Design the turning outer shell of a drone's rotor motor, which passes up to 11 N m and 228 N of lift at 2,800 rpm in dusty, wet air. With z up from the motor's base, it carries a bonded magnet ring 95 mm outside, 88 mm inside, from z = 21 to 45, round a stator of 87 mm whose windings reach z = 49. A shaft of 15.04 mm is pressed in between z = 49 and 69, and its head bears on the top. Under the bell, the upper bearing's inner ring, 20.4 mm outside, has its top at z = 48 and bears on the bell. The propeller hub sits at z = 69 on four M4 screws at the corners of a 22 mm square. A fixed cover stands 52 mm from the axis near the lower rim, and the windings need air. The yearly need is 12,000.

Only 0.5 mm separates magnets and stator, so the magnet seat must run true to the shaft. I die-cast the bell in A380 and then turn the 95.06 mm seat, the 15 mm bore and the inner boss's end at z = 48 in one chucking. The top at z = 69 is faced next, with the bell held by its finished seat; the rest stays as cast, apart from the tapped holes.

Left as cast, the inner boss's end could cock the bearing's inner ring, and an error of 0.1 mm across the 40 mm of the hub's bosses would tilt the propeller by 1.2 mm half a metre out. So the casting carries 0.5 mm of stock at the inner boss's end and on the whole top, and the turning takes it off down to z = 48 and z = 69.

The body is 101 mm across and narrows upward, which leaves 2.4 to 2.8 mm of wall round the magnets. A small bead at the rim reaches 51.3 mm radius, still clear of the fixed cover. The crown is 3 mm thick, with a central boss inside and out that gives the shaft 20 mm of press length. Lift passes from the bell up into the shaft's head, so the press fit needn't carry it. Four bosses give the hub screws 10 mm of thread. Thirty slots round the shoulder, each 6 x 4.6 mm, let air through over the windings and come out with the casting.

CAD program (build123d, mm):

```python
"""Motor bell."""

import math
from collections import namedtuple
from build123d import *

CAST_DRAFT = 2
PITCH = {3: 0.5, 4: 0.7, 5: 0.8, 6: 1, 8: 1.25, 12: 1.5}
CLEAR = {3: 3.4, 4: 4.5, 5: 5.5, 6: 6.6, 8: 8.5}
LEAD_IN = 1
SEAT_H = 48
SHAFT_D = 15
RING_D = 95
RING_Z = (21, 45)
BELL_D, BELL_BEAD, BELL_Z, BELL_HUB, VENTS = 101, 0.8, (6, 62), 69, 30
BELL_STOCK = 0.5  # cast on both ends of the central boss, which are turned square to the bore
HUB_SCREWS = [(x, y) for x in (-11, 11) for y in (-11, 11)]
Z = Vector(0, 0, 1)
ADD = Mode.ADD
CUT = Mode.SUBTRACT


def slope(angle):
    return math.tan(math.radians(angle))


def rect(x0, x1, y0, y1, r=0):
    with BuildSketch() as sketch:
        with Locations(((x0 + x1) / 2, (y0 + y1) / 2)):
            RectangleRounded(abs(x1 - x0), abs(y1 - y0), r) if r else Rectangle(abs(x1 - x0), abs(y1 - y0))
    return sketch.face()


def centred(w, h, r=0, x=0, y=0):
    return rect(x - w / 2, x + w / 2, y - h / 2, y + h / 2, r)


def disc(d, x=0, y=0):
    with BuildSketch() as sketch:
        with Locations((x, y)):
            Circle(d / 2)
    return sketch.face()


def outline(points, r=0, inset=0):
    """A polygon, moved in by inset; a third number gives a corner its own radius."""
    corners = [Vector(*p[:2]) for p in points]
    radii = [p[2] if len(p) > 2 else r for p in points]
    if sum(a.cross(b).Z for a, b in zip(corners, corners[1:] + corners[:1])) < 0:
        corners, radii = corners[::-1], radii[::-1]
    moved = []
    for k, corner in enumerate(corners):
        a, b = (corner - corners[k - 1]).normalized(), (corners[(k + 1) % len(corners)] - corner).normalized()
        moved.append((corner + Z.cross(a + b) * (inset / (1 + a.dot(b))), radii[k] and max(radii[k] - inset * math.copysign(1, a.cross(b).Z), 0.5)))
    with BuildSketch() as sketch:
        Polygon(*[p for p, _ in moved], align=None)
        for p, radius in moved:
            if radius:
                fillet(sketch.vertices().sort_by_distance(p)[0], radius)
    return sketch.face()


def prism(face, start, end, draft=0, on=Plane.XY):
    """The face drawn from start to end along the plane's normal, narrowing by draft."""
    way = Z * abs(end - start)
    solid = Solid.extrude_taper(face, way, draft) if draft else Solid.extrude(face, way)
    return (solid if end > start else solid.mirror(Plane.XY)).moved(on.offset(start).location)


def pad(faces, start, end, draft=0, on=Plane.XY, mode=ADD):
    add([prism(f, start, end, draft, on) for f in (faces if isinstance(faces, list) else [faces])], mode=mode)


def pocket(faces, start, end, draft=0, on=Plane.XY):
    pad(faces, start, end, draft, on, CUT)


def spun(profile, at=Location(), inset=0):
    """A profile of (radius, z) turned about Z."""
    return Solid.revolve(Plane.XZ * outline(profile, inset=inset), 360, Axis.Z).moved(at)


def facing(point, way):
    return Plane(Vector(point), z_dir=way).location


Bore = namedtuple("Bore", "at way d depth kind", defaults=["drill"])


def drill_point(d):
    return d / 2 / slope(59)


def bore_profile(hole):
    r, depth = hole.d / 2, hole.depth
    if hole.kind == "tap":
        core, run = r - PITCH[hole.d] / 2, depth + 2 * PITCH[hole.d]
        return [(0, 0), (r, 0), (r, depth), (core, depth), (core, run), (0, run + drill_point(2 * core))]
    if hole.kind == "seat":
        return [(0, 0), (r + LEAD_IN / 2, 0), (r, LEAD_IN / 2), (r, depth), (0, depth)]
    if hole.kind == "sink":
        head, r = 1.12 * hole.d, CLEAR[hole.d] / 2
        return [(0, 0), (head, 0), (r, head - r), (r, depth), (0, depth)]
    return [(0, 0), (r, 0), (r, depth), (0, depth + drill_point(hole.d))]


def drill(holes):
    add([spun(bore_profile(h), facing(h.at, h.way)) for h in holes], mode=CUT)


def bell_room():
    z0, z1 = BELL_Z
    return spun([(0, z0), (RING_D / 2 - 0.3, z0), (RING_D / 2 - 1.2, z1 - 7), (RING_D / 2 - 5, z1 - 3), (0, z1 - 3)])


def bell_pin():
    return prism(disc(SHAFT_D - 1.4), SEAT_H - BELL_STOCK, BELL_HUB + BELL_STOCK, CAST_DRAFT)


BELL_HOLES = [Bore((x, y, BELL_HUB), -Z, 4, 12, "tap") for x, y in HUB_SCREWS]
machined = True

(z0, z1), r = BELL_Z, BELL_D / 2
with BuildPart() as bell:
    add(spun([(0, z0), (r + BELL_BEAD, z0), (r + BELL_BEAD - 0.1, z0 + 3), (r, z0 + 4), (r - 0.7, z1 - 6, 2), (r - 6, z1, 2), (0, z1)]))
    add(bell_room(), mode=CUT)
    pad(disc(21), z1 - 3, SEAT_H - BELL_STOCK, 3)
    pad([disc(25), *[disc(10, *p) for p in HUB_SCREWS]], z1, BELL_HUB + BELL_STOCK, 3)
    add(bell_pin(), mode=CUT)
    with PolarLocations(r - 5.6, VENTS):
        pocket(centred(6, 4.6, 1.2).rotate(Axis.Z, 20), z1 + 1, z1 - 9, 3)
    if machined:
        pocket(disc(RING_D + 0.06), z0, RING_Z[1])
        pocket(disc(21), SEAT_H, SEAT_H - 2 * BELL_STOCK)  # faces the bearing's seat
        pocket(disc(BELL_D), BELL_HUB, BELL_HUB + 2 * BELL_STOCK)  # and the hub's
        pocket(disc(SHAFT_D), SEAT_H, BELL_HUB)
        drill(BELL_HOLES)

result = bell.part
```
